Design the plate that carries a cord clutch behind the calf. Datum: pulley axis and the plate's inner face; x to the right, y up, z toward the cover.

- Bearings F686 (13 mm, flange 15 × 1 inside) at (0, 0) and (-21, -11.5), flush outside at z = -2.5.
- Cover at z = 16, with M2.5 × 8 screws at (-9.5, 23.5), (-18.5, 23.5) and (-18.5, 15).
- M5 mounting screw at (-14, 33), in a frame slot 15.5 mm wide.
- A post's round-ended tenon, 6 × 3, at (-21, -24); a 2 mm dowel at (-20.6, -2.5).
- A spiral spring, 4 mm wide and up to 21 mm across, whose outer end must be held. The pulley covers it with a pocket 24 mm wide, floor at z = 5.2.
- A soft buffer, 4 × 5, at (-16, 0). The pulley's ear strikes it upward with up to 400 N, under a flange at z = 3.8.

The cord pulls down at x = -14 with 200 N, 316 N on a stair. It is worn, so weight counts. Twenty a year.

Most of these interfaces have to agree with each other, so I mill plate, spacer and spring housing from one piece of 7075 aluminium. Inner face, bearing seats and pin holes are then cut in one set-up.

The plate is 2.5 mm thick, which is the bearing's width less its flange. Its outline runs in lobes round each seat and hollows in between, to save weight. The lug puts the mounting screw straight above the cord, so the pull doesn't twist the base on it.

A solid block rises 16 mm to the cover and takes its three screws in blind threads. The spring lies in a barrel of 21 mm bore with a 0.8 mm wall. At 22.6 mm outside and 4.9 mm high it clears the pulley's pocket all round. A slot in its wall, open at the top, takes the spring's hook from above.

The buffer stands 1.5 mm deep in a blind hole. That alone would let it tip under the ear's blow, so a rib 3.5 mm high backs it on the upper side.

The model, in build123d:

```python
"""Clutch base. Its inner face lies on z = 0; the block on it spaces the cover, and the barrel holds the take-up spring."""

import math
from build123d import *

LEAD_IN = 0.3  # at seats and pins
CORD_D = 1.5
PLATE_T, PLATE_GAP = 2.5, 16
PAWL_AT = (-21, -11.5)
POST_AT = (PAWL_AT[0], -24)
SCREW_LOBE_R = 3
PAWL_LOBE_R = 9
STOP_LOBE_R = 3.5
POST_LOBE_R = 5.5
LUG_R = 6.5
BLOCK_HOLLOW_R = 4.5
COVER_SCREWS, COVER_SCREW = [(-9.5, 23.5), (-18.5, 23.5), (-18.5, 15)], 2.5
COVER_TAP_DRILL = 2.05
COVER_THREAD_L = 6.5
COVER_DRILL_L = 8.5
BEARING_D = 13
PIN_D = 2
DRUM_D = 26.5
CORD_R = (DRUM_D + CORD_D) / 2
LUG_AT, LUG_HOLE = (-CORD_R, 33), 5.5  # the mounting screw stands in line with the cord
CORD_HOLE_ANGLE = 270
END_STOP_R = 16
END_STOP_ANGLE = 180
BUFFER_L = 5
BUFFER_HOLE = 3.9
BUFFER_IN = 1.5
BACKING_H, BACKING_ENDS = BUFFER_L - BUFFER_IN, [(240, 0.8), (305, 1.5)]  # the rib's ends: angle round the buffer from straight outward, radius
PAWL_LIFT = 17.5
PAWL_BACK = (2.1, 10.2, -3)  # a hollow in the pawl's back, from the pawl's axis: x, y, radius. Lifted by PAWL_LIFT degrees, the pawl rests there on the dowel
STOP_ON_BACK = -60
TENON_W = 6
TENON_H = 3
STRIP_T = 0.25
STRIP_Z = 1.1
STRIP_PLAY = 0.02
BARREL_D, BARREL_BORE, BARREL_H, BARREL_SLOT_W, BARREL_LOBE_R = 22.6, 21, 4.9, 2, 11.5
SPIRAL_ANGLE = CORD_HOLE_ANGLE


def polar(radius, angle, centre=(0, 0)):
    return Vector(*centre) + Vector(radius, 0).rotate(Axis.Z, angle)


def chained(runs, closed=True):
    """Arcs (start, middle, end) or sharp points, with straight lines between them."""
    edges = []
    for k, (start, middle, end) in enumerate(runs):
        if middle is not None:
            edges.append(Edge.make_three_point_arc(start, middle, end))
        following = runs[(k + 1) % len(runs)][0]
        if (closed or k < len(runs) - 1) and (following - end).length > 1e-6:
            edges.append(Edge.make_line(end, following))
    return Wire(edges)


def tangent(a, b):
    """Direction of the outward normal along the line that runs from circle a to circle b, each (x, y, radius)."""
    span = math.dist(a[:2], b[:2])
    ratio = (a[2] - b[2]) / span
    return math.degrees(math.atan2(b[1] - a[1], b[0] - a[0]) - math.acos(round(ratio) if abs(ratio) > 1 - 1e-9 else ratio))


def belt(circles):
    """The face inside a belt that runs anticlockwise round circles (x, y, radius); a negative radius is a hollow."""
    runs = []
    for k, (x, y, radius) in enumerate(circles):
        start, end = tangent(circles[k - 1], circles[k]), tangent(circles[k], circles[(k + 1) % len(circles)])
        sweep = (end - start) % 360 if radius > 0 else -((start - end) % 360)
        first, middle, last = (polar(radius, start + sweep * share, (x, y)) for share in (0, 0.5, 1))
        runs.append((first, middle if radius else None, last))
    return Face(chained(runs))


def nook(a, b, radius):
    """The hollow of that radius which touches the lobes a and b from outside."""
    span, to_a, to_b = math.dist(a[:2], b[:2]), a[2] + radius, b[2] + radius
    angle = math.atan2(b[1] - a[1], b[0] - a[0]) - math.acos((span**2 + to_a**2 - to_b**2) / (2 * span * to_a))
    return (a[0] + to_a * math.cos(angle), a[1] + to_a * math.sin(angle), -radius)


def lobed(lobes):
    """A plate round lobes (centre, radius, radius of the hollow to the next, or 0 for a straight edge)."""
    rounds, circles = [(*centre, radius) for centre, radius, _ in lobes], []
    for k, (_, _, hollow) in enumerate(lobes):
        circles += [rounds[k], nook(rounds[k], rounds[(k + 1) % len(rounds)], hollow)] if hollow else [rounds[k]]
    return belt(circles)


UP, DOWN = (Align.CENTER, Align.CENTER, Align.MIN), (Align.CENTER, Align.CENTER, Align.MAX)


def mouths(part, z):
    """The rims of the holes in the faces at that height."""
    return [edge for face in part.faces().filter_by(Plane.XY) if abs(face.center().Z - z) < 1e-6 for wire in face.inner_wires() for edge in wire.edges()]


STOP_AT = tuple(Vector(*PAWL_AT) + polar(-PAWL_BACK[2] - PIN_D / 2, STOP_ON_BACK, PAWL_BACK[:2]).rotate(Axis.Z, PAWL_LIFT))[:2]
END_STOP_AT = tuple(polar(END_STOP_R, END_STOP_ANGLE))[:2]
BACKING_LOBES = [(tuple(polar(BUFFER_HOLE / 2 + radius, END_STOP_ANGLE + angle, END_STOP_AT))[:2], radius) for angle, radius in BACKING_ENDS]
SHAFTS_AT = [(0, 0), PAWL_AT]
LOWER_LOBES = [(STOP_AT, STOP_LOBE_R, 6), (PAWL_AT, PAWL_LOBE_R, 6), (POST_AT, POST_LOBE_R, 14)]
BARREL_SLOT = Rot(0, 0, SPIRAL_ANGLE) * Pos(0, (STRIP_T - BARREL_SLOT_W) / 2 + STRIP_PLAY)


def base_outline():
    lug = [(COVER_SCREWS[0], SCREW_LOBE_R, 3.5), (LUG_AT, LUG_R, 3.5)]
    return lobed([*lug, (COVER_SCREWS[1], SCREW_LOBE_R, 0), (COVER_SCREWS[2], SCREW_LOBE_R, 10), *LOWER_LOBES, ((0, 0), BARREL_LOBE_R, 9)])


def block_outline():
    return lobed([(COVER_SCREWS[0], SCREW_LOBE_R, 0), (COVER_SCREWS[1], SCREW_LOBE_R, 0), (COVER_SCREWS[2], SCREW_LOBE_R, BLOCK_HOLLOW_R)])


def backing_outline():
    return lobed([(*BACKING_LOBES[0], 0), (*BACKING_LOBES[1], BUFFER_HOLE / 2)])


def tenon_outline(grow=0):
    with BuildSketch() as tenon:
        SlotOverall(TENON_W + 2 * grow, TENON_H + 2 * grow)
    return tenon.sketch.face()


with BuildPart() as base:
    extrude(base_outline(), amount=PLATE_T, dir=(0, 0, -1))
    with Locations(*SHAFTS_AT):  # H7 seats for F686 bearings, whose flanges lie on the inner face
        Cylinder(BEARING_D / 2, PLATE_T, align=DOWN, mode=Mode.SUBTRACT)
    with Locations(STOP_AT):  # H7, for the dowel
        Cylinder(PIN_D / 2, PLATE_T, align=DOWN, mode=Mode.SUBTRACT)
    with Locations(LUG_AT):
        Cylinder(LUG_HOLE / 2, PLATE_T, align=DOWN, mode=Mode.SUBTRACT)
    extrude(Pos(*POST_AT) * tenon_outline(), amount=PLATE_T, dir=(0, 0, -1), mode=Mode.SUBTRACT)
    chamfer(mouths(base, 0), LEAD_IN)
    with Locations(END_STOP_AT):
        Cylinder(BUFFER_HOLE / 2, BUFFER_IN, align=DOWN, mode=Mode.SUBTRACT)
    extrude(backing_outline(), amount=BACKING_H, dir=(0, 0, 1))
    extrude(block_outline(), amount=PLATE_GAP, dir=(0, 0, 1))
    with Locations(*((x, y, PLATE_GAP) for x, y in COVER_SCREWS)):
        Cylinder(COVER_SCREW / 2, COVER_THREAD_L, align=DOWN, mode=Mode.SUBTRACT)
        Cylinder(COVER_TAP_DRILL / 2, COVER_DRILL_L, align=DOWN, mode=Mode.SUBTRACT)
    with BuildSketch():
        Circle(BARREL_D / 2)
        Circle(BARREL_BORE / 2, mode=Mode.SUBTRACT)
    extrude(amount=BARREL_H)
    with Locations(BARREL_SLOT * Pos(BARREL_D / 2, 0, STRIP_Z)):  # for the spring's hook
        Box(BARREL_SLOT_W * 2, BARREL_SLOT_W, BARREL_H, align=UP, mode=Mode.SUBTRACT)

result = base.part
```
